4,000 a year are needed of a finger grip for the steel stud that locks the tilt of an ankle trainer. The stud has an M6 thread of 1 mm pitch, and a user backs it out by five turns to free the tilt. Its point only enters a hole, so the grip never has to clamp hard. The grip is joined for good to the stud's knurled head, 7 mm across and 10 mm long, which rises from a collar 10 mm across. The top of that collar stands 6.5 mm off the trainer's side plate. The grip is handled daily and wiped clean indoors.

A grip that must never come off its stud is best moulded round it. The knurl then carries the torque, and 4,000 a year pay for a simple two-part mould. ABS is tough enough for finger loads.

The grip is 24 mm across with six lobes. The hollows between them are 2 mm deep, so fingers turn it without squeezing. A hub 11 mm across leaves 2 mm of plastic round the stud's head. It carries the grip's lower edge 4.5 mm above the collar, so fingertips reach under it.

A solid grip would sink as it cools, so I core it out from below. This leaves a wall of 1.8 mm that follows the lobes, and 2.5 mm over the top. The mould parts at the grip's lower edge. From there the grip narrows upward and the hub downward, each by 1° of draft, so no slide is needed.

The part in FreeCAD (millimetres):

```python
"""Lock knob. A lobed grip, cored out from below; z = 0 lies on the collar of its stud."""

import math
import FreeCAD as App
import Part
from FreeCAD import Vector

STUD_HEAD_D = 7
STUD_HEAD = 10
KNOB_D, KNOB_LOBES, KNOB_HEIGHT, KNOB_GRIP, KNOB_HUB_D, KNOB_WALL = 24, 6, 12.5, 8, 11, 1.8
DRAFT = 1


def polar(radius, angle, z=0):
    return Vector(radius * math.cos(angle), radius * math.sin(angle), z)


def arc(centre, radius, start, end):
    """An arc about centre, between two directions in radians."""
    points = [centre + polar(radius, a) for a in (start, (start + end) / 2, end)]
    return Part.Arc(*points).toShape()


def outline(inset, z):
    """The lobes' outline at height z, with rounded corners; the arcs' centres don't depend on inset."""
    valley_r = KNOB_D / 2 + 3
    corner_r = KNOB_D / 2 - 2.5
    reach = 5 + 2.5
    # directions to a corner's centre from the axis, and from there to the valley's centre
    beta = math.acos((corner_r**2 + valley_r**2 - reach**2) / (2 * corner_r * valley_r))
    gamma = math.atan2(corner_r * math.sin(beta), valley_r - corner_r * math.cos(beta))
    step = 2 * math.pi / KNOB_LOBES
    edges = []
    for i in range(KNOB_LOBES):
        a = (i + 0.5) * step
        edges += [
            arc(polar(corner_r, a - beta, z), 2.5 - inset, a - beta, a + gamma),
            arc(polar(valley_r, a, z), 5 + inset, a + math.pi + gamma, a + math.pi - gamma),
            arc(polar(corner_r, a + beta, z), 2.5 - inset, a - gamma, a + beta),
            arc(Vector(0, 0, z), KNOB_D / 2 - inset, a + beta, a + step - beta),
        ]
    return Part.Wire(edges)


def lobed(inset, height):
    """The grip, or the room inset within it, narrowing upward."""
    top_inset = inset + height * math.tan(math.radians(DRAFT))
    return Part.makeLoft([outline(inset, 0), outline(top_inset, height)], True, True)


def edges_at(shape, z):
    return [e for e in shape.Edges if abs(e.CenterOfMass.z - z) < 1e-3]


skirt = KNOB_HEIGHT - KNOB_GRIP
knob = lobed(0, KNOB_GRIP).translated(Vector(0, 0, skirt))
knob = knob.makeFillet(1.2, edges_at(knob, KNOB_HEIGHT))
knob = knob.cut(lobed(KNOB_WALL, STUD_HEAD - skirt).translated(Vector(0, 0, skirt)))
hub = Part.makeCone(KNOB_HUB_D / 2, KNOB_HUB_D / 2 + STUD_HEAD * math.tan(math.radians(DRAFT)), STUD_HEAD)
knob = knob.fuse(hub).removeSplitter()
knob = knob.makeFillet(0.5, edges_at(knob, STUD_HEAD))
knob = knob.cut(Part.makeCylinder(STUD_HEAD_D / 2, STUD_HEAD))

result = knob
Part.show(result)
```
